- Job: keeps water out of a drone's motor controller where its leads come up from the hollow arm.
- Leads: two of 5.5 mm and one of 4 mm diameter, all soft-jacketed. They are threaded through before the plugs go on.
- Seat: an upright round collar of glass-filled nylon. Its bore is 20.6 mm at the top and narrows to 20.2 mm at 12.5 mm depth. Its top face is 25.7 mm across.
- Above the collar a circuit board hangs 14 mm away.
- Pressure: a metre of water, 0.01 MPa, from below.
- It is pushed in by hand, from above, and must not slip through.
- Heat from the electronics, damp, traces of crop chemicals.
- Needed: 16,000 a year.

One bung can seal both the collar and the leads if it is squeezed from outside. I press it in EPDM, which stands water, heat and most spray liquids.

The plug is 22.0 mm across against a 20.6 mm bore, so its radius is forced in by 0.7 mm. The three holes are moulded to the leads' own diameters, and that squeeze closes them on the jackets. At least 2.4 mm of rubber lies between holes and 4 mm outside them, or 2.7 mm at the chamfered end, so no thin web tears as the leads are threaded.

The water pushes up with only 0.01 × 334 = 3.3 N, which the squeezed rubber's friction must hold. A plug length of 4.5 mm gives it grip and can still be pushed in by thumb, helped by a 1.3 mm chamfer. A 24 mm flange, 2 mm thick, stops it on the collar and stays well below the board.

The part in CadQuery (millimetres):

```python
"""Lead seal."""

import math
import cadquery as cq

LEAD_HOLE_D = 23
POWER_LEAD, SIGNAL_LEAD = (-1, 4, 5.5), (5, 0, 4)  # x and y in the lead hole, and diameter
LEAD_COLLAR_D, LEAD_COLLAR_TOP, LEAD_SEAL_L, LEAD_SEAL_GRIP = 26, 26.5, 4.5, 0.7  # a rubber bung shuts the case off from the tube

LEAD_BORE, LEAD_BORE_Z = LEAD_HOLE_D - 2.8, 14

r = LEAD_BORE / 2 + (LEAD_COLLAR_TOP - LEAD_BORE_Z) * math.tan(math.radians(1)) + LEAD_SEAL_GRIP
lip = LEAD_COLLAR_D / 2 - 1

seal = (
    cq.Workplane("XZ")
    .polyline([
        (0, -LEAD_SEAL_L),
        (r - 1.3, -LEAD_SEAL_L),
        (r - 0.1, 1.3 - LEAD_SEAL_L),
        (r, 0),
        (lip, 0),
        (lip - 0.1, 2),
        (0, 2),
    ])
    .close()
    .revolve(360, (0, 0), (0, 1))
)

x, y, d = POWER_LEAD
seal = seal.faces(">Z").workplane(origin=(0, 0, 0)).pushPoints([(x, y), (x, -y)]).hole(d)

x, y, d = SIGNAL_LEAD
seal = seal.faces(">Z").workplane(origin=(0, 0, 0)).pushPoints([(x, y)]).hole(d)

result = seal
```
